A robot's electronics are to be wired on the bench and dropped in as one unit. Design their carrier, 300 a year. It lies on a steel plate; x is across, y forward, in mm.

- Plate window, open below: 120x246 at (0,46.5).
- Plate threads, M4: (-39,-97), (35,-97), (-44,227), (37,227), (-142,70), (142,29).
- Units, width x length at their middles: driver 97x140 (-96,-18); contactors 40x46 (-70,110), (-122,110); monitor 56x76 (-3,-52); converter 56x56 (-3,68); relay 66x90 (-3,172); computer 104x104 (94,96); router 56x44 (72,198).
- Their M4 holes lie 5 beyond each end, in feet 3.5 thick: on the midline, or 8 in from both sides on driver, relay and computer. Screws are M4x8.
- Circuit board at (94,-38): holes 90x110 apart, on pressed-in M3 standoffs of 4.2 diameter.
- Obstacles: flanges 79 across at (±152,208); wheel guards from x = ±155; motor up to y = -112; wheel sockets 31 across at (±122,-124); battery socket from y = 238, between x = -72 and -52; scanner from y = 263.
- Units weigh 2.0 kg together.

The steel plate below carries most of the weight, so the tray only has to hold threads, stay flat while it is lifted in, and bridge the plate's window. There it spans 120 mm, and even all 2.0 kg in the middle would bend it less than 0.01 mm. A flat 5052 sheet, laser-cut, does all three and needs no bends.

Thickness comes from the screws. An M4x8 through a 3.5 mm foot reaches 4.5 mm down; in 5 mm of sheet it has full thread and never touches the steel below. Twenty-two M4 threads are tapped in a jig, and four 4.2 mm holes take the board's standoffs.

The outline is 300 mm wide from y = -105 to 164, then narrows to 210 mm up to y = 235. The step passes between the two flanges, 4.5 mm behind them and 7.5 mm beside them. The wide part stays 5 mm off the wheel guards, and the rear edge 7 mm off the motor and 3.5 mm off the wheel sockets. The front edge stays 3 mm off the battery socket.

Six 5 mm holes over the plate's M4 threads give half a millimetre of play all round, which takes up the errors of a welded chassis. The tray weighs about 1.3 kg.

The model, in CadQuery:

```python
"""Electronics tray."""

import cadquery as cq

SIDES = (-1, 1)  # left, right; or rear, front
CORNERS = [(sx, sy) for sy in SIDES for sx in SIDES]
PLATE_T = 6
PLATE_Z = 160
PLATE_TOP = PLATE_Z + PLATE_T
WHEEL_LEADS = {"U": (3.6, -1, -1), "V": (3.6, -1, 1), "W": (3.6, 1, -1), "sensors": (4, 1, 1)}  # each wheel's leads; only their names are used here, for the driver's terminals
TRAY_W, TRAY_NOSE_W, TRAY_REAR, TRAY_STEP, TRAY_FRONT, TRAY_T = 300, 210, -105, 164, 235, 5
TRAY_TOP = PLATE_TOP + TRAY_T
TRAY_SCREWS = [(-39, -97), (35, -97), (-44, 227), (37, 227), (-142, 70), (142, 29)]
EAR_L = 10
UNITS = {  # place, size, and the terminals on top
    "Wheel driver": ((-96, -18, TRAY_TOP), (97, 140, 24), {"plus": (-10, 58), "minus": (36, 58), "bus": (20, 58), "quick stop": (-30, 58),
                                                           **{f"{hand} {core}": (x + 11 * k, -58) for hand, x in (("left", -40), ("right", 7)) for k, core in enumerate(WHEEL_LEADS)}}),
    "First contactor": ((-70, 110, TRAY_TOP), (40, 46, 25), {"in": (10, -13), "out": (-10, -13), "coil": (-10, 14), "mirror": (10, 14)}),
    "Second contactor": ((-122, 110, TRAY_TOP), (40, 46, 25), {"in": (10, -13), "out": (-10, -13), "coil": (-10, 14), "mirror": (10, 14)}),
    "Speed monitor": ((-3, -52, TRAY_TOP), (56, 76, 22), {"left in": (-18, -28), "right in": (18, -28), "left out": (-18, 0), "right out": (18, 0), "link": (0, 28)}),
    "Converter": ((-3, 68, TRAY_TOP), (56, 56, 22), {"in": (0, -19), "computer": (19, 19), "router": (0, 19), "scanner": (-19, 19)}),
    "Safety relay": ((-3, 172, TRAY_TOP), (66, 90, 23), {"left brake": (-22, -36), "stop": (-8, -36), "edge": (8, -36), "right brake": (22, -36),
                                                        "quick stop": (-22, -18), "monitor": (-8, -18), "deck": (8, -18), "board": (22, -18),
                                                        "reset": (-22, 0), "release": (-8, 0), "supply": (8, 0), "lift": (22, 0),
                                                        "first": (-22, 18), "first mirror": (-8, 18),
                                                        "second": (-22, 36), "second mirror": (-8, 36), "bumper": (8, 36), "scanner": (22, 36)}),
    "Computer": ((94, 96, TRAY_TOP), (104, 104, 30), {"camera": (-42, 43), "router": (-21, 43), "scanner": (0, 43), "supply": (21, 43), "bus": (42, 43)}),
    "Router": ((72, 198, TRAY_TOP), (56, 44, 20), {"supply": (-18, 12), "computer": (0, -12), "left": (-20, -12), "right": (20, -12)}),
    "Charge relay": ((-72, -200, PLATE_TOP), (30, 34, 26), {"in": (0, -10), "out": (-7, 9), "coil": (7, 9)}),
    "Fuse block": ((80, -204, PLATE_TOP), (56, 76, 22), {"drives": (-22, 31), "drives minus": (-11, 31), "plus": (0, 31), "minus": (11, 31), "converter": (22, 31),
                                                        "socket": (-22, -31), "charge": (-11, -31), "charge minus": (0, -31), "safety": (11, -31), "board": (22, -31)}),
}
BOARD_AT = (94, -38)
BOARD_HOLES = [(45 * sx, 55 * sy) for sx, sy in CORNERS]


def around(centres, offsets):
    return [(x + dx, y + dy) for x, y in centres for dx, dy in offsets]


def ears(unit):
    """Where a unit's screws stand, from its middle: four, or two on a narrow one."""
    w, l, _ = UNITS[unit][1]
    return [(x, s * (l + EAR_L) / 2) for s in SIDES for x in ((-w / 2 + 8, w / 2 - 8) if w > 60 else (0,))]


def unit_screws(unit):
    return around([UNITS[unit][0][:2]], ears(unit))


TRAY_UNITS = [unit for unit in UNITS if UNITS[unit][0][2] == TRAY_TOP]
TRAY_TAPS = [place for unit in TRAY_UNITS for place in unit_screws(unit)]
BOARD_POSTS, BOARD_POST_D = around([BOARD_AT], BOARD_HOLES), 4.2

half = [(TRAY_W / 2, TRAY_REAR), (TRAY_W / 2, TRAY_STEP), (TRAY_NOSE_W / 2, TRAY_STEP), (TRAY_NOSE_W / 2, TRAY_FRONT)]
tray = (
    cq.Workplane("XY")
    .polyline(half + [(-x, y) for x, y in reversed(half)])
    .close()
    .extrude(TRAY_T)
    .edges("|Z")
    .fillet(6)
)
for places, diameter in ((TRAY_SCREWS, 5), (TRAY_TAPS, 4), (BOARD_POSTS, BOARD_POST_D)):
    tray = tray.faces(">Z").workplane(origin=(0, 0, TRAY_T)).pushPoints(places).hole(diameter)

result = tray
```
